The gripper of an upright axis bolts to this carriage, which runs on one rail with the drive screw beside it. Datum: base underside, centre plane, carriage middle.

- One guide block, 44 mm wide, centred at y −22.5, top 42 up; M5 threads 50 (along) × 32.
- Ball nut at y +21.5, 31 up: body 28 × 37, flange 48 in diameter and 10 thick, 40 across flats, with a grease nipple in its rim, M5 screws on a 38 circle.
- Channel round the nut from y −0.5 to 45, floor 6 up; the base's side walls end 41 up.
- Fixed cover overhead: 83 wide, top 63 up, 4 thick, edges down to 54.
- Bearing housing round the screw, 35 wide, top 48.5 up: the carriage runs over it.
- Tool face 66 up: M5 at (±38, ±48.5), 5 mm dowels at (0, ±48.5).
- Sensor flag on the −y side: M3 at x ±26, 52.5 up.
- 150 N along the travel and 50 N across, 100 ahead of the tool face.
- Buffers at both ends, 3.3 kN.
- 500 a year.

The load's lever to the screw is 100 + 35 mm, so the single block sees 150 × 0.135 = 20 N m of pitch. The screw's offset adds 150 × 0.0215 = 3 N m of yaw, and the 50 N across, 143 mm above the rail's ball tracks, adds 50 × 0.143 = 7 N m of roll. The carriage has to carry that from two tool wings, past a fixed cover, to a block on one side. I use a 15.5 mm thick bridge under the cover with a 10 mm wing on each side, extruded in 6061 and cut to 92 mm.

The nut's holder hangs off centre and is 40 mm long. Beyond it a 37 mm tunnel clears the bearing housing and leaves 8 mm of bridge over the screw, but only 3 mm near the right wing. A small rib beside the holder lies against the guide block and squares the tool's dowel holes to the travel.

The outer block screws come so close to the left wing that their heads would pass it by only 0.25 mm. Two 10 mm scallops let screw and key down. They stop 11 mm deep, because the flag's threads lie just below; about 1.6 mm of metal remains there. The flag's threads are repeated on the other side.

The part in build123d (millimetres):

```python
"""Z carriage."""

import math
from collections import namedtuple
from build123d import *

AXIS_H = 31  # screw above the base's underside
CHANNEL_HALF = 22
DECK_H = 42
RIB_H = 39
EDGE = 0.5
HOUSING_W = 35
BOLT_CIRCLE = 38  # ball nut to DIN 69051 form B
NUT_D = 28
RECESS_W, NUT_SEAT_L, NUT_SEAT_WALL, NUT_SEAT_HALF, NUT_SEAT_FOOT = 42, 40, 2.5, 20.5, 7.5  # the carriage's nut housing
NUT_SEAT_D = NUT_D + 0.4
TUNNEL_HALF, TUNNEL_R = HOUSING_W / 2 + 1, 5.5  # the carriage passes over the bearing housing
BUFFER_BORE = 18
CAP_T = 8
NUT_NIPPLE_D = 6
NIPPLE_ANGLE = 22.5
NIPPLE_STUD = 4
GREASE_WAY_D, GREASE_WAY_L, SEAL_BORE, SEAL_CORD, SEAL_SEAT_L = 2.5, 20, 3, 1, 0.8  # from the X carriage's nipple to its nut
DOWEL_D = 5
DOWEL_GRIP = 0.02
DOWEL_PRESS_D = DOWEL_D - DOWEL_GRIP
DOWEL_SLOT_PLAY, DOWEL_FLOAT = 0.02, 0.3  # a dowel's slot: its play across, and its room each way along
PORT_Y, PORT_Z = -BOLT_CIRCLE / 2 * math.sin(math.radians(NIPPLE_ANGLE)), BOLT_CIRCLE / 2 * math.cos(math.radians(NIPPLE_ANGLE))  # grease port in the X nut's flange
COVER_T = 4
COVER_DROP = 5
LIP_DROP = 9
LIP_T = 2
COVER_GAP = 1.5
RISER_H = 7.5
HOME_OFFSET = 28
FLAG_SCREW_H = 52.5
VANE_L = 14
Guide = namedtuple("Guide", "rail_w rail_h waist screw hole head sink h gap w length steel bx by nipple")
GUIDE_15 = Guide(15, 12.5, 11, 4, 4.5, 7.5, 5.3, 24, 4.5, 34, 56.8, 39.8, 26, 26, 4)  # low block
GUIDE_20 = Guide(20, 17.5, 14.6, 5, 6, 9.5, 8.5, 30, 4.6, 44, 92.2, 65.2, 50, 32, 6)  # long block


class X:
    """The level module: two 15 mm rails with the screw between them."""

    name, index, stroke = "X", 0, (-45, 335)
    half, wall_in, wall_top, shoulder_h, height = 70, 61, 66, 35, 65
    start, end, screw_y, slot_h, slot_deep, grooves = 18, 556, 0, 18, 6.5, (5, 27, 32)
    chamber = (36, 51, 3, 9)  # hollow under each rail
    guide, rails_y, rail_x, rail_l, blocks_x = GUIDE_15, (-42.5, 42.5), 279, 520, (-29, 29)
    cover_half, crown_half, cover_start, cover_screw_x, cover_screw_y = 56.5, 34, 2, 11.5, 25  # the motor's flange lies outside the cover
    carriage_x, carriage_l, wing_half, wing_h, wing_screw_x, wing_screw_y, wing_thread, block_grip = 134, 118, 68, 71, 30, 63, 6, 7
    bevel_h, cap_land, cap_heel = 43, 2.5, 2
    cap_screws = ((-65, 30), (65, 30), (-31, 6))
    seat_thread, seat_sink, seat_screws = 5, 7, ((-57, 6.5), (-40, 13.5), (40, 13.5), (57, 6.5))
    seat_dowel_d, seat_dowels, nut_recess = DOWEL_D, ((-29, 12), (29, 12)), 14
    mount_y, mount_pitch, mount_rows, mount_dowel_pitch = 29, 100, 5, 300
    vane_x, flag_pitch, clips_x = -40, 16, (160, 340)


class Z:
    """The upright module: its screw lies off the middle, beside one 20 mm rail."""

    name, index, stroke = "Z", 1, (-252, 48)
    half, wall_in, wall_top, shoulder_h, height = 52, 45, 49.5, 37, 63
    start, end, screw_y, slot_h, slot_deep, grooves = 10, 475, 21.5, 21, 5, (5, 12.5)
    guide, rails_y, rail_x, rail_l, blocks_x = GUIDE_20, (-22.5,), 248, 420, (0,)
    cover_half, crown_half, cover_start, cover_screw_x, cover_screw_y = 41.5, 21, 10, 10.5, 15.5
    carriage_x, carriage_l, wing_half, wing_h, wing_screw_x, wing_screw_y, wing_thread, block_grip = 148, 92, 53, 66, 38, 48.5, 5, 5
    bevel_h, cap_land, cap_heel = 37, 1.5, 5
    cap_screws = ((-48, 33), (48, 33), (-48, 10), (48, 10))
    seat_thread, seat_sink, seat_screws = 3, 3.5, ((-48, 6), (-48, 33), (-15, 6), (48, 16))
    seat_dowel_d, seat_dowels, nut_recess = 3, ((-30, 6), (48.5, 22)), 12
    plate_h, boss_l, boss_foot = 61, 20, 9
    mount_y, mount_x, mount_pitch, mount_dowel_y = 38.5, 244, 150, 30
    vane_x, flag_pitch, scallop_offset = 35, 52, 1.5
    scallop_deep = 11  # the scallops end above the flag's tapped holes
    clips_x = (200, 320)


ADAPTER_T = 12
Z_TOP = Z.end + CAP_T
X_LEFT, X_BACK, X_MID = -120, ADAPTER_T + X.wing_h, 242
X.place = Location(Plane((X_LEFT, X_BACK, X_MID), (1, 0, 0), (0, -1, 0)))
Z.place = Location(Plane((0, 0, Z_TOP), (0, 0, -1), (0, -1, 0)))
X.near_sensor_x = X.carriage_x + X.vane_x - VANE_L / 2 + X.stroke[0]
X.sensors = ((X.near_sensor_x, 0), (X.near_sensor_x + HOME_OFFSET, 0), (X.carriage_x + X.vane_x + VANE_L / 2 + X.stroke[1], 0))
Z.near_sensor_x = Z.carriage_x + Z.vane_x - VANE_L / 2 - Z.stroke[1]
Z.sensors = ((Z.near_sensor_x, RISER_H), (Z.near_sensor_x + HOME_OFFSET, RISER_H), (Z.carriage_x - Z.vane_x + VANE_L / 2 - Z.stroke[0], 0))
PITCH = {3: 0.5, 4: 0.7, 5: 0.8, 6: 1}
CLEARANCE = {3: 3.4, 4: 4.5, 5: 5.5, 6: 6.6}
COUNTERBORE = {3: 6, 4: 8, 5: 10, 6: 11}
THREAD_L = {3: 6, 4: 7.5, 5: 8.2, 6: 11.5}
NUT_THREAD_L = 12
SUNK_HEAD, DRILL_POINT, RUNOUT = 2.24, 0.3, 2  # ISO 10642 head and a drill's point in diameters; drilled pitches under a blind thread
UP = (0, 0, 1)
AHEAD = (1, 0, 0)
LEFT = (0, -1, 0)
RIGHT = (0, 1, 0)
ON = (Align.CENTER, Align.CENTER, Align.MIN)
UNDER = (Align.CENTER, Align.CENTER, Align.MAX)
BOTH = (-1, 1)
Holes = namedtuple("Holes", "kind d spots out depth through sink along", defaults=(False, 0, None))


def outline(corners):
    """A face through corners (u, v) or (u, v, radius)."""
    with BuildSketch(mode=Mode.PRIVATE) as sketch:
        with BuildLine():
            Polyline(*[c[:2] for c in corners], close=True)
        make_face()
        for u, v, radius in (c for c in corners if len(c) == 3):
            fillet(sketch.vertices().sort_by_distance((u, v, 0))[0], radius)
    return sketch.face() if sketch.face().normal_at().Z > 0 else -sketch.face()


def flipped(corners):
    return [(-c[0], *c[1:]) for c in reversed(corners)]


def symmetric(corners):
    return [*corners, *flipped(corners)]


def facing(point, out):
    return Location(Plane(origin=point, z_dir=out))


def diagonals(x, circle, y=0, z=0):
    """Four spots on a bolt circle about an axis along x."""
    reach = circle / 2 * math.cos(math.radians(45))
    return [(x, y + a * reach, z + b * reach) for a in BOTH for b in BOTH]


def rod(d, x0, x1, y=0, z=0, mode=Mode.ADD):
    with Locations(facing((x0, y, z), AHEAD)):
        Cylinder(d / 2, x1 - x0, align=ON, mode=mode)


def lead_in(d, point, out, size=EDGE):
    with Locations(facing(point, out)):
        Cone(d / 2 - size, d / 2 + size, 2 * size, align=UNDER, mode=Mode.SUBTRACT)


def drill(groups):
    for g in groups.values():
        if g.kind == "slotted":
            with BuildSketch(*[Plane(spot, g.along, g.out) for spot in g.spots]) as slots:
                SlotCenterToCenter(2 * DOWEL_FLOAT, g.d + DOWEL_SLOT_PLAY)
            extrude(slots.sketch, amount=-g.depth, mode=Mode.SUBTRACT)
            continue
        with Locations(*[facing(spot, g.out) for spot in g.spots]):
            Cylinder((g.d if g.kind in ("tapped", "reamed", "drilled") else CLEARANCE[g.d]) / 2, g.depth, align=UNDER, mode=Mode.SUBTRACT)
            if g.kind == "tapped" and not g.through:
                Cylinder((g.d - PITCH[g.d]) / 2, g.depth + RUNOUT * PITCH[g.d], align=UNDER, mode=Mode.SUBTRACT)
            if g.kind == "counterbored":
                Cylinder(COUNTERBORE[g.d] / 2, g.sink, align=UNDER, mode=Mode.SUBTRACT)
            if g.kind == "countersunk":
                Cone(g.d / 2, SUNK_HEAD * g.d / 2, (SUNK_HEAD - 1) * g.d / 2, align=UNDER, mode=Mode.SUBTRACT)


def seats(place, g, lift=0):
    """Where the screws of a group of holes bear."""
    return [place * facing(spot, g.out) * Pos(0, 0, lift - g.sink) for spot in g.spots]


def rib_y(m):
    """The carriage's reference shoulder: the blocks of the first rail lie against it, so that the wings' dowels stand square to the travel."""
    return m.rails_y[0] + m.guide.w / 2


def carriage_section(m, stock=0):
    """A bridge under the cover, a wing on each side of it, and the nut housing with its rib below."""
    inner, deck, top = m.cover_half + COVER_GAP, DECK_H - stock, m.wing_h + stock
    lip, under = m.cover_half - LIP_T - COVER_GAP, m.height - COVER_GAP
    wing = [(m.wing_half - 1 - stock, deck), (m.wing_half, DECK_H + 1), (m.wing_half, m.wing_h - EDGE), (m.wing_half - EDGE - stock, top),
            (inner + 1 + stock, top), (inner, m.wing_h - 1), (inner, under - LIP_DROP, 1), (lip, under - LIP_DROP, 1),
            (lip, under - COVER_DROP - LIP_T, EDGE), (m.crown_half + 5, under - COVER_T)]
    left, right = m.screw_y - NUT_SEAT_HALF, m.screw_y + NUT_SEAT_HALF
    housing = [(rib_y(m) - stock, deck), (rib_y(m) - stock, RIB_H), (left, RIB_H), (left, NUT_SEAT_FOOT, 4), (right, NUT_SEAT_FOOT, 4), (right, deck)]
    return outline(symmetric(wing) + housing)


def nut_face_x(m):
    return m.carriage_l / 2 - m.nut_recess


def grease_holes():
    """Only for the level module's carriage, not drilled in this one: two ways from a nipple in the wing's side to the port in the nut's flange."""
    port = (nut_face_x(X), PORT_Y, AXIS_H + PORT_Z)
    mouth = (nut_face_x(X) - GREASE_WAY_L, -X.wing_half, AXIS_H + PORT_Z)
    return {
        "seal": Holes("drilled", SEAL_BORE + 2 * SEAL_CORD, [port], AHEAD, SEAL_SEAT_L),
        "grease": Holes("drilled", GREASE_WAY_D, [port], AHEAD, GREASE_WAY_L),
        "cross": Holes("drilled", NUT_NIPPLE_D - PITCH[NUT_NIPPLE_D], [mouth], LEFT, math.floor(X.wing_half + PORT_Y)),
        "nipple": Holes("tapped", NUT_NIPPLE_D, [mouth], LEFT, NIPPLE_STUD + 2),
    }


def scallop_holes():
    """Two scallops in the left Z wing let the key down to the outer block screws."""
    g = Z.guide
    spots = [(side * g.bx / 2, Z.rails_y[0] - g.by / 2 - Z.scallop_offset, Z.wing_h) for side in BOTH]
    return {"scallop": Holes("drilled", COUNTERBORE[g.screw], spots, UP, Z.scallop_deep)}


def carriage_holes(m):
    g, tall = m.guide, m.wing_h - DECK_H
    block_spots = [(x + a * g.bx / 2, y + b * g.by / 2, m.wing_h) for y in m.rails_y for b in BOTH for x in m.blocks_x for a in BOTH]
    flag_x = [(m.vane_x if m is X else 0) + side * m.flag_pitch / 2 for side in BOTH]
    holes = {
        "block": Holes("counterbored", g.screw, block_spots, UP, tall, True, tall - m.block_grip),
        "wing": Holes("tapped", m.wing_thread, [(a * m.wing_screw_x, b * m.wing_screw_y, m.wing_h) for b in BOTH for a in BOTH], UP, 2 * m.wing_thread),
        "wing dowel": Holes("reamed", DOWEL_PRESS_D if m is X else DOWEL_D, [(0, side * m.wing_screw_y, m.wing_h) for side in BOTH], UP, tall, True),
        "nut": Holes("tapped", 5, diagonals(nut_face_x(m), BOLT_CIRCLE, m.screw_y, AXIS_H), AHEAD, NUT_THREAD_L),
        "flag": Holes("tapped", 3, [(x, -m.wing_half, FLAG_SCREW_H) for x in flag_x], LEFT, THREAD_L[3]),
    }
    if m is Z:
        holes["spare flag"] = Holes("tapped", 3, [(x, m.wing_half, FLAG_SCREW_H) for x in flag_x], RIGHT, THREAD_L[3])
    return holes


m = Z

face = nut_face_x(m)
to_back = (Align.MAX, Align.CENTER)
with BuildPart() as part:
    with BuildSketch(Plane.YZ):
        add(carriage_section(m))
    extrude(amount=m.carriage_l / 2, both=True)
    with BuildSketch(Plane.XY.offset(RIB_H)):  # the housing is cut back to the nut's length
        with Locations((face - NUT_SEAT_L, m.screw_y)):
            Rectangle(m.carriage_l, 2 * CHANNEL_HALF, align=to_back)
    extrude(amount=-RIB_H, mode=Mode.SUBTRACT)
    with BuildSketch(Plane.XY.offset(RIB_H)):  # tunnel for the bearing housing
        with Locations((face - NUT_SEAT_L, m.screw_y)):
            RectangleRounded(m.carriage_l, 2 * TUNNEL_HALF, TUNNEL_R, align=to_back)
    extrude(amount=AXIS_H + TUNNEL_HALF - RIB_H, mode=Mode.SUBTRACT)
    with Locations((face, m.screw_y, 0)):  # recess for the nut's flange
        Box(m.nut_recess, RECESS_W, m.wing_h, align=(Align.MIN, Align.CENTER, Align.MIN), mode=Mode.SUBTRACT)
    rod(NUT_SEAT_D, face - NUT_SEAT_L + NUT_SEAT_WALL, face, m.screw_y, AXIS_H, Mode.SUBTRACT)  # its back wall meets the near buffer
    rod(BUFFER_BORE, face - NUT_SEAT_L, face, m.screw_y, AXIS_H, Mode.SUBTRACT)
    lead_in(NUT_SEAT_D, (face, m.screw_y, AXIS_H), AHEAD)
    drill(carriage_holes(m))
    if m is X:
        drill(grease_holes())
        cross = grease_holes()["cross"]
        with Locations(*seats(Location(), cross, -cross.depth)):  # the drill's point joins the two ways
            Cone(0, cross.d / 2, DRILL_POINT * cross.d, align=UNDER, mode=Mode.SUBTRACT)
    else:
        drill(scallop_holes())

result = part.part
```
